A 100 mm loudspeaker has to speak through a pattern of small holes in a robot's plastic skirt. The skirt there is a cone: 233 mm outside radius at the pattern's middle, narrowing upward at 20° to the vertical, wall 3 mm. The holes fill a circle of 138 mm.

Your piece sits between the wall's inner face and the speaker, and keeps the sound of its front from leaking to its back. The speaker has a flat square frame, 102 mm, with a 96 mm cone and four holes for 3.5 x 9.5 tapping screws on a radius of 58. It weighs 330 g and is screwed on from inside.

No fixings may show outside. The inside of the skirt is empty for 100 mm behind the wall. Quantity: 200 a year.

The difficulty is to fit a flat speaker to a curved wall. Across 146 mm the cone falls away by about 11 mm, so the piece is a short drum whose front edge follows the wall's inside and whose back is flat.

That edge has a different height all round. At 200 a year it is printed in PA12 powder, without a tool, and bonded to the skirt, so nothing shows outside.

The drum is 146 mm across with a 2.5 mm wall. Its inside of 141 clears the 138 mm hole pattern. The back stands 22 mm behind the skirt's outer face at the middle, which still leaves about 8 mm of drum at the sides.

The back has a 96 mm opening for the cone. Four posts, 9 mm across and 9 high, stand on the 58 mm radius with 2.8 mm pilot holes, because a 2.5 mm floor alone would not hold the screws.

CAD program (FreeCAD, mm):

```python
"""Speaker baffle. Bonded inside the skirt, behind the grille"""

import math

import FreeCAD as App
import Part
from FreeCAD import Vector

WALL = 3
COVER_WALL = 2.5
HEM_CREASE_Z = 205
WAIST_Z = 888
WAIST_R = 205
CONE = 20
APRON_Z = (336, 812)
BAFFLE_R, BAFFLE_DEPTH, SPEAKER_D, SPEAKER_BOLT_R = 73, 22, 96, 58
TORSO_Z = 955


def circle_points(radius, count, start=0):
    return [(radius * math.cos(a), radius * math.sin(a)) for a in (math.radians(start + 360 * i / count) for i in range(count))]


def cone_r(z):
    return WAIST_R + (WAIST_Z - z) * math.tan(math.radians(CONE))


def on_skirt(z, bearing):
    """A place on the skirt's cone: z points outward, y up the slope."""
    turn = App.Placement(Vector(0, 0, 0), App.Rotation(Vector(0, 0, 1), bearing))
    return turn * App.Placement(Vector(0, -cone_r(z), z), App.Rotation(Vector(1, 0, 0), 90 - CONE))


BAFFLE = on_skirt(APRON_Z[1], 0)
SPEAKER_SCREWS = circle_points(SPEAKER_BOLT_R, 4, 45)


def cone_body(grow):
    """The skirt's cone, run out above."""
    heights, wider = (HEM_CREASE_Z, TORSO_Z), grow / math.cos(math.radians(CONE))
    r1, r2 = (cone_r(z) + wider for z in heights)
    return Part.makeCone(r1, r2, heights[1] - heights[0], Vector(0, 0, heights[0]))


baffle = Part.makeCylinder(BAFFLE_R, BAFFLE_DEPTH, Vector(0, 0, -BAFFLE_DEPTH))
baffle = baffle.cut(Part.makeCylinder(BAFFLE_R - COVER_WALL, BAFFLE_DEPTH, Vector(0, 0, COVER_WALL - BAFFLE_DEPTH)))
baffle = baffle.cut(Part.makeCylinder(SPEAKER_D / 2, BAFFLE_DEPTH + 2, Vector(0, 0, -BAFFLE_DEPTH - 1)))

bosses = [Part.makeCylinder(4.5, 9, Vector(x, y, -BAFFLE_DEPTH)) for x, y in SPEAKER_SCREWS]
baffle = baffle.multiFuse(bosses).removeSplitter()
for x, y in SPEAKER_SCREWS:
    baffle = baffle.cut(Part.makeCylinder(1.4, BAFFLE_DEPTH + 2, Vector(x, y, -BAFFLE_DEPTH - 1)))

skirt = cone_body(-WALL - 0.05).transformed(BAFFLE.inverse().toMatrix())
baffle = baffle.common(skirt)

result = baffle
Part.show(result)
```
